- Anchors a spring latch that holds a gas fireplace's glass front shut. It stands on the outside of the firebox, on flat 1.2 mm steel.
- Datum: the plane that the spring presses on, and the firebox surface.
- A flat bar, 16 x 1.9 mm, slides through this plane 25 mm above the surface and tilts up to 6 degrees.
- The coil spring, 22 mm outside, surrounds the bar behind the plane and pushes forward on it.
- Ahead of the plane the bar widens to 32 mm at 9.9 mm, and to 165 mm at 83 mm. Unhooked, it runs back 8 mm and must be stopped there.
- Force: 84 N steadily, 134 N for an instant in a delayed ignition.
- Surface at up to 300 °C.
- Four per fireplace, 4,800 a year.

The spring pushes 25 mm above the surface, so the bracket must resist tipping as well as thrust. It is a U in plan: a web 84 mm wide takes the spring, and two cheeks run 80 mm forward along the firebox, to which they are welded. At 134 N the tipping moment is 3,350 N mm, only about 42 N over the cheeks' length.

The web is 39 mm high. Taken as a beam between the cheeks alone, it sees about 120 MPa at its slot in 1.9 mm steel; 1.2 mm would see 300. Painted DC01 is enough and welds easily.

The slot is 16.8 x 2.7 mm, which lets the bar slide and tilt. The web also stops the bar's 32 mm shoulder.

The cheeks' front corners are cut at 45 degrees, down to 10 mm. Uncut, they would foul the wide part of the bar when it runs back.

The part in OpenSCAD (millimetres):

```openscad
/*
Latch bracket.

The origin is on the plane that the spring presses on, at the middle of the slot:
the firebox surface is at z = -25, and the cheeks run forward toward -Y.
*/

$fn = 96;

PLATE = 1.9;
LATCH_RISE = 25;
LATCH_TAIL = 16;
LATCH_SLOT = [LATCH_TAIL + 0.8, PLATE + 0.8];
LATCH_BRACKET = [84, 80, 39];

width = LATCH_BRACKET[0];
length = LATCH_BRACKET[1];
height = LATCH_BRACKET[2];
eps = 0.01;

// a rectangle from y = 0 to y = l, with its two far corners rounded
module outline(w, l, r) {
    hull() {
        translate([-w / 2, 0]) square([w, l - r]);
        for (side = [-1, 1])
            translate([side * (w / 2 - r), l - r]) circle(r);
    }
}

// each corner is bent to an inside radius of PLATE
module bent_plate() {
    linear_extrude(height)
        difference() {
            outline(width, length, 2 * PLATE);
            translate([0, -eps])
                outline(width - 2 * PLATE, length - PLATE + eps, PLATE);
        }
}

// slopes the upper front corner of both cheeks
module cheek_chamfer() {
    size = height - 10;
    translate([-width / 2 - eps, 0, 0])
        rotate([90, 0, 90])
            linear_extrude(width + 2 * eps)
                polygon([
                    [-eps, height - size - eps],
                    [size + eps, height + eps],
                    [-eps, height + eps]
                ]);
}

difference() { // its cheeks take the blow of a delayed ignition
    translate([0, -length, -LATCH_RISE])
        difference() {
            bent_plate();
            cheek_chamfer();
        }
    cube([LATCH_SLOT[0], 10, LATCH_SLOT[1]], center = true);
}
```
